- Joins the bending tip of a 4.4 mm medical scope to its flexible tube.
- Datum: the rear end of the tip's first steel ring, 4.0 mm outside and 3.4 mm inside. Hinge gaps begin 2.0 mm into this ring and must stay free.
- The flexible tube is 4.4 mm outside and 3.6 mm inside. Its end stands 4 mm behind the datum.
- A wire braid of 4.0 mm bore and a rubber skin come back over the ring and must be fixed and sealed between ring and tube, within 4.4 mm.
- Through the middle pass a 1.4 mm channel and, around it, four 0.6 mm wire sheaths that are anchored here. A 0.6 mm camera lead and thin lamp wires lie between the sheaths.
- Pull when the scope is drawn back: 80 N at worst.
- Body fluids outside. 20 a year with new robots, plus one for each further patient, as a scope serves one patient only.

What passes through sets the bore: a 1.4 mm channel between two 0.6 mm sheaths needs 2.6 mm, so it is 2.7 mm. The rest is three turned steps in stainless steel, which solders to the ring and sheaths and resists body fluids.

The nose is 3.37 mm across and fits the ring with 0.03 mm for solder. It is 1.8 mm long and so ends 0.2 mm before the hinge gaps; a longer nose would block the first hinge.

The 4.0 mm band continues the ring's outside for 4 mm. Braid and skin are bonded over it and finish level with the tube.

The tail, 3.55 mm across and 10 mm long, is bonded in the tube. Its surface of 111 mm² carries 80 N at 0.7 MPa. Its wall is still 0.42 mm. Small chamfers lead nose and tail in, and the part is passivated.

Both edges of the bore are rounded by 0.1 mm. The camera lead and lamp wires slide over them whenever the tip bends, and sharp edges can cut their insulation. The nose, 0.33 mm thick, has room for this beside its chamfer: 0.13 mm of its end face stays flat.

The part in CadQuery (millimetres):

```python
"""Ferrule. Its nose is soldered in the tip's first ring and its tail bonded in the tube; braid and skin are bonded over its band."""

import cadquery as cq

SCOPE_BORE = 3.6
FERRULE_BORE, FERRULE_NOSE, FERRULE_BAND, FERRULE_TAIL = 2.7, 1.8, 4, 10  # joins the bending section to the tube
RING_D = 4
HEAD_SPIGOT_D = 3.37
BORE_ROUND = 0.1  # the camera lead and lamp wires slide over both edges of the bore

tail = SCOPE_BORE - 0.05
ferrule = (
    cq.Workplane("XY")
    .circle(RING_D / 2)
    .extrude(-FERRULE_BAND)
    .faces(">Z")
    .workplane()
    .circle(HEAD_SPIGOT_D / 2)
    .extrude(FERRULE_NOSE)
    .faces("<Z")
    .workplane()
    .circle(tail / 2)
    .extrude(FERRULE_TAIL)
    .faces("<Z or >Z")
    .edges()
    .chamfer(0.1)
    .faces(">Z")
    .workplane()
    .hole(FERRULE_BORE)
    .edges(cq.selectors.RadiusNthSelector(0))
    .fillet(BORE_ROUND)
)

result = ferrule
```
